- Carries the motion of a cam to the rocker that swings a yarn guide: 13 mm, straight, to and fro.
- Datum: x = 0 at the cam wheel's axis, at mid stroke; x along the travel; heights above the pad it slides on.
- Cam: a heart-shaped acetal rib, about 24 mm wide in every direction through the axis (24.3 mm at most), from 3.9 to 6.9 mm high, under a wheel of ø37.6.
- Fixed boss: ø9.6 at x = 0; it stands up through the link's path.
- Fixed jaws: 4.25 mm apart, x 27.5 to 32.5.
- Rocker pin: ø4, acetal, at x = 46. As it swings it also moves sideways, from y = −1.0 to 1.5. The rocker's body passes 3.35 mm above the pad.
- Force: 17 N at worst.
- Number: 50,000 a year. Laid in place from below, greased.

The rocker's body passes 3.35 mm above the pad, so the link is a flat plate 3 mm thick. It is moulded in PA6 because both mates are acetal.

- **Cam end:** two ø4 pins at x = ±14.3 straddle the rib with 0.3 mm of play. They rise to 0.35 mm below the wheel. At each end of the stroke one pin comes out from under the wheel's rim, and a 0.8 mm chamfer leads it back.
- **Boss:** it stands in a slot 10 mm wide, which guides the link and allows ±6.9 mm for the ±6.5 mm needed.
- **Arm:** 4 mm wide, so the jaws keep it straight. At 17 N it carries 17/(4 × 3) = 1.4 MPa, and 17 × 1.5/8 = 3.2 MPa more in bending when the rocker pin is 1.5 mm off its line.
- **Fork:** a cross slot 4.2 mm wide lets the rocker's pin move sideways. It is open at one side.
- **Mould:** flat parting under the pins, which are cored.

The model, in FreeCAD:

```python
"""Link. Its yoke slides on the base's boss with a pin on each side of the cam; its fork swings the rocker"""

from math import radians, sin, sqrt, tan
import FreeCAD as App
import Part
from FreeCAD import Vector

width = 70
height = 110
draft = 1
end_play = 0.3
snug = 0.05
close_play = 0.2  # in the guide's drive, whose lever magnifies it
near_r = 22
spool_y, spool_z = near_r - width / 2, height - near_r
boss_wall = 1.6
spur_m, drive_teeth, pinion_teeth, lay_teeth = 1, 59, 15, 14
lead_in = 0.8
crank_z = spool_z - sqrt((spur_m * (drive_teeth + pinion_teeth) / 2) ** 2 - spool_y**2)
lay_centres, lay_angle = spur_m * (drive_teeth + lay_teeth) / 2, 290
lay_z = crank_z + lay_centres * sin(radians(lay_angle))
wheel_drop = 9.3
cam_r = 14.3
cam_stroke = 13
cam_h = 3
socket_z = lay_z - wheel_drop - cam_h - snug
link_l = 46
link_z, link_t, link_w, pad_d, yoke_w, yoke_slot = 2.9, 3, 4, 7.6, 14.4, 10
fork_w, fork_l, fork_tip, fork_slot = 9.4, 9.5, 2.8, 4.4  # the link's fork
pin_d = 4
pin_floor = 1.5
slope, fine = tan(radians(draft)), tan(radians(draft / 2))  # bearings and pilots have half the draft


def boss(d, tip, root, lean=slope):
    """A round boss along z, d across at its tip and drafted toward its root."""
    length = abs(root - tip)
    return Part.makeCone(d / 2, d / 2 + length * lean, length, Vector(0, 0, tip), Vector(0, 0, root - tip))


def slot(length, d):
    """A round-ended plate as thick as the link, length overall along x and d across."""
    x, r = (length - d) / 2, d / 2
    outline = [
        Part.LineSegment(Vector(-x, -r, 0), Vector(x, -r, 0)),
        Part.Arc(Vector(x, -r, 0), Vector(x + r, 0, 0), Vector(x, r, 0)),
        Part.LineSegment(Vector(x, r, 0), Vector(-x, r, 0)),
        Part.Arc(Vector(-x, r, 0), Vector(-x - r, 0, 0), Vector(-x, -r, 0)),
    ]
    return Part.Face(Part.Wire([c.toShape() for c in outline])).extrude(Vector(0, 0, link_t))


yoke_travel = cam_stroke + 2 * end_play
fork_gap = pin_d + close_play

yoke = slot(yoke_travel + yoke_w, yoke_w)
pads = slot(2 * cam_r + pad_d, pad_d)
arm = Part.makeBox(link_l, link_w, link_t, Vector(0, -link_w / 2, 0))
fork = Part.makeBox(fork_w, fork_l, link_t, Vector(link_l - fork_w / 2, fork_tip - fork_l, 0))
fork = fork.makeFillet(fork_w / 4, [e for e in fork.Edges if e.BoundBox.ZLength > link_t / 2])
fork_opening = slot(2 * fork_slot + fork_gap, fork_gap)
fork_opening = fork_opening.rotated(Vector(0, 0, 0), Vector(0, 0, 1), 90).translated(Vector(link_l, fork_tip, 0))
yoke_opening = slot(yoke_travel + yoke_slot, yoke_slot)

pin_places = [Vector(-cam_r, 0, 0), Vector(cam_r, 0, 0)]
pin_top = socket_z + cam_h - end_play - link_z
pins = [boss(pin_d, pin_top, link_t, fine).translated(p) for p in pin_places]
cores = [boss(boss_wall, link_t + pin_floor, 0).translated(p) for p in pin_places]

result = yoke.multiFuse([pads, arm, fork]).cut(fork_opening).cut(yoke_opening)
result = result.multiFuse(pins)
for core in cores:
    result = result.cut(core)
result = result.removeSplitter()
tips = [e for e in result.Edges if e.BoundBox.ZMin > pin_top - 0.01]
result = result.makeChamfer(lead_in, tips)  # leads each pin back under the wheel's rim
Part.show(result)
```
